A mower that works across banks, mostly up to 25 degrees and at times 40, needs a floor for its petrol tank. The tank is long and narrow: 785 mm between its ends, across the machine, and 58 mm between its front and back walls, which will be cut to follow this floor. It should hold about 6 litres. Measured from the tank's top, there is room down to 215 mm at the middle, but under the outer 150 mm at each end cable glands, 22 mm across, stand with their centres 185 mm down and need space above them. A tap with an M14 thread draws the fuel through a welded boss, 24 mm across. 300 are made yearly.

With a flat floor, fuel would run to the low end on any bank and uncover a central outlet. This floor falls from both ends, 60 mm deep, to a 60 mm wide sump at 210 mm. That slope is about 22 degrees, so up to there fuel still flows to the middle. Beyond it some stays behind: roughly 0.5 litres at 25 degrees and 1.7 at 40. A steeper floor would cost volume, and the tank holds just 6 litres as it is.

The raised ends also clear the glands: 150 mm in from an end the floor is only about 122 mm deep.

It is one strip of 2 mm S235, 58 mm wide, laser cut and bent twice. It fits between the front and back walls and is TIG welded along its edges, which 2 mm sheet allows without burning through. A 16 mm hole in the middle of the sump opens into the outlet boss, whose 24 mm rim covers it for welding.

CAD program (CadQuery, mm):

```python
"""Tank bottom. A strip between back and front"""

import math

import cadquery as cq

THIN = 2
TANK_XS = (-370, 415)
TANK_D = 62
TANK_H, TANK_TIP_H, SUMP_W, OUTLET_X = 210, 60, 60, sum(TANK_XS) / 2  # its floor falls at 22 degrees to a sump in the middle, for work across a bank
TANK_FLOOR = [(TANK_XS[0], -TANK_TIP_H), (OUTLET_X - SUMP_W / 2, -TANK_H), (OUTLET_X + SUMP_W / 2, -TANK_H), (TANK_XS[1], -TANK_TIP_H)]
OUTLET_THREAD = 14

slope = math.atan2(TANK_H - TANK_TIP_H, TANK_FLOOR[1][0] - TANK_FLOOR[0][0])
sin, cos = math.sin(slope), math.cos(slope)

# Centres of the two bends, each with radius THIN inside and 2 * THIN outside
bend_z = 2 * THIN - TANK_H
left_x = TANK_FLOOR[1][0] + 2 * THIN * math.tan(slope / 2)
right_x = TANK_FLOOR[2][0] - 2 * THIN * math.tan(slope / 2)

bottom = (
    cq.Workplane("XZ", origin=(0, THIN, 0))
    # lower face, from left to right
    .moveTo(*TANK_FLOOR[0])
    .lineTo(left_x - 2 * THIN * sin, bend_z - 2 * THIN * cos)
    .tangentArcPoint((left_x, -TANK_H), relative=False)
    .lineTo(right_x, -TANK_H)
    .tangentArcPoint((right_x + 2 * THIN * sin, bend_z - 2 * THIN * cos), relative=False)
    .lineTo(*TANK_FLOOR[3])
    # upper face, from right to left
    .lineTo(TANK_XS[1] - THIN * sin, THIN * cos - TANK_TIP_H)
    .lineTo(right_x + THIN * sin, bend_z - THIN * cos)
    .tangentArcPoint((right_x, THIN - TANK_H), relative=False)
    .lineTo(left_x, THIN - TANK_H)
    .tangentArcPoint((left_x - THIN * sin, bend_z - THIN * cos), relative=False)
    .lineTo(TANK_XS[0] + THIN * sin, THIN * cos - TANK_TIP_H)
    .close()
    .extrude(-(TANK_D - 2 * THIN))
)

outlet = (
    cq.Workplane("XY", origin=(OUTLET_X, TANK_D / 2, -TANK_H))
    .circle(OUTLET_THREAD / 2 + 1)
    .extrude(THIN)
)

result = bottom.cut(outlet)
```
